Two equal rings, one above and one below, carry a polished 25.4 mm steel ball in a vacuum feedthrough. The ball is turned by hand and must stay where it is left.

Measured from the ball's centre:
- Both rings sit in one 30.5 mm bore. The lower rests on a steel floor 6 mm below centre; a rubber spring ring presses on the upper one, 6 mm above.
- A 3 mm seal cord runs around the equator and needs 2 mm of free height each way.
- Worst loads: 180 N along the axis on the lower ring, and 0.5 kN sideways shared by both.
- Slow swings of 20 degrees and endless spin. A film of vacuum grease is present.
- The lower ring is in vacuum, so no air may stay trapped between it and the seal.
- Quantity: 100 a year.

PTFE slides on polished steel without sticking and tolerates vacuum, so the ball moves smoothly and friction can still hold it. The rings are turned from rod, with cup and outside cut in one chucking so that they share an axis.

Each ring fills the height from 2 to 6 mm off centre. The cup is a sphere of 25.44 mm, 0.04 mm over the ball, so the load spreads over the whole cup. Sideways, 500 N over two rings of 25.4 × 4 mm gives about 2.5 MPa, which PTFE bears. The outside is 30.45 mm, an easy push fit.

The wall is 2.7 mm at the thin edge. A notch 2 mm wide runs the full height of the cup and leaves 1.8 mm of wall behind it. Through it the space beside the seal can empty. One shape serves both places, turned over for the lower one.

The model, in OpenSCAD:

```openscad
// Bearing ring.

$fn = 96;

SMALL_EDGE = 0.3;
BALL_D = 25.4;
SEAT_POCKET_D = 30.5;
// from the ball's centre
BEARING_FACE = 2;
BEARING_BACK = 6;
BEARING_PLAY = 0.05;
BALL_PLAY = 0.04;
// vents the room between seal and bearing ring
NOTCH_W = 2;
NOTCH_R = 13.4;
BEARING_D = SEAT_POCKET_D - BEARING_PLAY;
CUP_D = BALL_D + BALL_PLAY;
eps = 0.01;

module disc(d, z0, z1) {
    translate([0, 0, z0])
        cylinder(d = d, h = z1 - z0);
}

module chamfered_disc(d, z0, z1, c) {
    hull() {
        disc(d - 2 * c, z0, z1);
        disc(d, z0 + c, z1 - c);
    }
}

module notch() {
    linear_extrude(BEARING_BACK + eps)
        hull()
            for (y = [NOTCH_W / 2, NOTCH_R - NOTCH_W / 2])
                translate([0, y])
                    circle(d = NOTCH_W);
}

difference() {
    chamfered_disc(BEARING_D, BEARING_FACE, BEARING_BACK, SMALL_EDGE);
    sphere(d = CUP_D);
    notch();
}
```
